Under a camera drone, two 10 mm payload rails each pass through two metal rings, and this piece sits between rail and ring. The ring is 4.76 mm thick with a 16 mm bore, and the drone's hub plate lies 12 mm above the rail's axis. It must let the operator slide the rail by hand, hold it where it is left, and keep motor vibration from the camera. The payload pulls with up to 33 N in all, half of it on each rail, and may hang right beside one ring, which then takes about 17 N; use is outdoors in heat and cold, and 12,000 are needed a year.

Sliding, holding and damping can all come from one soft bush. Silicone stays supple in heat and cold, and it is pressed in a mould with two pins that meet in the bore.

The bore is 9.7 mm, so the 10 mm rail stretches it by 0.3 mm and friction holds the rail. The sliding force is to be tested. The ring backs only the middle 4.76 mm of the bore. If that takes all of the 17 N, the pressure is 17 / (9.7 x 4.76) = 0.37 MPa, still light for silicone.

A groove 4.76 mm wide, with a 16 mm floor, fits the ring exactly. The flanges on either side are 2.5 mm thick and 22 mm across, so they pass 1 mm under the plate. They stand 3 mm proud of the ring's bore: soft enough to squeeze through it, and enough to stay when the rail is pushed.

CAD program (FreeCAD, mm):

```python
"""Grommet."""

import FreeCAD as App
import Part
from FreeCAD import Vector

GROMMET_D, GROMMET_FLANGE, GROMMET_BORE = 22, 2.5, 9.7  # the bore grips the 10 mm rail
THIN_PLATE = 4.76
RING_BORE = 16
RING_T = THIN_PLATE
GROMMET_L = RING_T + 2 * GROMMET_FLANGE


def about_x(half):
    return half + [(x, -y) for x, y in reversed(half)]


profile = about_x([(GROMMET_BORE / 2, GROMMET_L / 2), (GROMMET_D / 2, GROMMET_L / 2), (GROMMET_D / 2, RING_T / 2), (RING_BORE / 2, RING_T / 2)])
wire = Part.makePolygon([Vector(x, 0, z) for x, z in profile + profile[:1]])
grommet = Part.Face(wire).revolve(Vector(0, 0, 0), Vector(0, 0, 1), 360)

rims = [e for e in grommet.Edges if isinstance(e.Curve, Part.Circle) and abs(e.CenterOfMass.z) > RING_T / 2 + 1]
grommet = grommet.makeFillet(0.8, rims)

result = grommet
Part.show(result)
```
